A stepper motor has two phases, each of four coils in series on every second pole of an eight-pole stator. Design one phase.

- Needed: 44 ampere-turns a pole at 1.33 A, and no more than 5.6 A/mm².
- Lined poles: 5.5 mm wide, 18.5 mm long over the liners, with coil room from 13.35 to 18.25 mm off the axis. Corners inside the liners are rounded to 0.55 mm.
- The other phase sits on the poles between, 45° away, with equal coils. A 0.9 mm needle must still pass between neighbours.
- Room beyond the stack's faces: 5.5 mm in front, 6.7 mm behind. Behind, four Ø8 bosses stand 21.9 mm from the axis in line with alternate poles and come down to 4.3 mm.
- Liners add 0.83 mm on each face.
- Holds for hours in 50 °C air.
- 1,000,000 a year.

44 ampere-turns at 1.33 A is 33 turns. The current limit asks for 0.238 mm² of copper, which is 0.55 mm wire.

The turns are needle-wound in place, four coils and three links from one uncut wire, so there are no joints to solder between poles. Each coil side fills its share of the slot up to a 1.0 mm lane for the needle. That is 15.8 mm² for 7.8 mm² of copper, a fill the needle can reach.

The heads build 3.6 mm, about the section of the sides, and end 4.43 mm from the stack. Square heads would touch the rear bosses, so their edges are rounded by 1.5 mm.

Links must cross the other phase's coils. They run behind the stack, where there is more room, and pass just above the heads, with their tops at 5.1 mm. Lanes 14.7 to 16.7 mm from the axis keep them side by side.

CAD program (CadQuery, mm):

```python
"""Phase winding. Four coils and three links of one uncut wire; z = 0 is the stack's rear face. The current goes down the - side of poles 0 and 4
and down the + side of poles 2 and 6, so that each coil has the opposite sense to the one before."""

import math
import cadquery as cq

FRAME = 42.2
SHEET, STATOR_SHEETS = 0.35, 48
STACK = SHEET * STATOR_SHEETS
POLES = 8
SHOE_AF = 25
YOKE_AF = 38.2
NECK_W = 3.8
SLOT_R = 1.4
LINER_PLAY = 0.02
LINER_T = 0.83
SPOOL_R = 0.5
ENAMEL_D = 0.59
NEEDLE_LANE = 1  # left between two coils for a needle 0.9 wide
HEAD_BUILD, HEAD_R, SHOULDER_R = 3.6, 1.5, 5.5  # a coil's head has the section of its side
INNER_LANE, LANE_PITCH, LINK_LIFT = 14.7, 1, 0.4  # where links and ends lie side by side on the rear heads
LINED = LINER_PLAY + LINER_T
LINER_R = SLOT_R - LINED
COIL_IN, COIL_OUT, COIL_TOP = SHOE_AF / 2 + LINED, YOKE_AF / 2 - LINED, LINER_T + HEAD_BUILD
COIL_W = COIL_OUT - COIL_IN
EYE_W = NECK_W + 2 * LINED
POLE_PITCH = 360 / POLES


def tan(degrees):
    return math.tan(math.radians(degrees))


def by_pole(pole, out, side, z):
    """A point out along a pole and to its side. Half numbers are the slots."""
    turn = cq.Location((0, 0, 0), (0, 0, 1), POLE_PITCH * pole)
    return cq.Vector(*(turn * cq.Location((out, side, z))).toTuple()[0])


def coil():
    """The room that the turns fill, just under half of it with copper. Its sides take the slots up to the needle's lanes."""
    middle = cq.Workplane("XY", origin=(COIL_IN, 0, -STACK / 2))
    eye = (
        middle.box(COIL_W, EYE_W, STACK + 2 * LINER_T, centered=(False, True, True))
        .edges("|X")
        .fillet(SPOOL_R)
    )
    turns = (
        cq.Workplane("XY", origin=(COIL_IN, 0, -STACK / 2))
        .box(COIL_W, EYE_W + 2 * (SPOOL_R + SHOULDER_R), STACK + 2 * COIL_TOP, centered=(False, True, True))
        .edges("|X")
        .fillet(SHOULDER_R)
        .faces("|X")
        .edges()
        .fillet(HEAD_R)
        .cut(eye)
    )
    rims = [edge for flank in turns.faces("|X").vals() for edge in flank.innerWires()[0].Edges()]
    turns = turns.newObject(rims).fillet(LINER_R)
    share = (  # the pole's share of its two slots
        cq.Workplane("XY", origin=(NEEDLE_LANE / 2 / math.sin(math.pi / POLES), 0, 0))
        .polyline([(0, 0), (FRAME, -FRAME * tan(POLE_PITCH / 2)), (FRAME, FRAME * tan(POLE_PITCH / 2))])
        .close()
        .extrude(2 * STACK, both=True)
    )
    return turns.intersect(share)


def link():
    """The wire leaves a coil's top layer, passes over the other phase's head, and drops onto the next pole beside the wall."""
    lanes = [INNER_LANE + LANE_PITCH * n for n in (0, 0.5, 1.5, 2)]
    sides = [EYE_W / 2, -lanes[1] * tan(POLE_PITCH / 2), lanes[2] * tan(POLE_PITCH / 2), -EYE_W / 2]
    sunk, over = COIL_TOP - ENAMEL_D, COIL_TOP + LINK_LIFT
    points = list(map(by_pole, (0, 1, 1, 2), lanes, sides, (sunk, over, over, sunk)))
    path = cq.Wire.makePolygon(points).fillet(3 * ENAMEL_D)
    start = cq.Plane(origin=points[0], normal=points[1] - points[0])
    return cq.Workplane(start).circle(ENAMEL_D / 2).sweep(path)


winding = coil()
for pole in range(2, POLES, 2):
    winding = winding.union(link().rotate((0, 0, 0), (0, 0, 1), POLE_PITCH * (pole - 2)))
    winding = winding.union(coil().rotate((0, 0, 0), (0, 0, 1), POLE_PITCH * pole))

result = winding
```
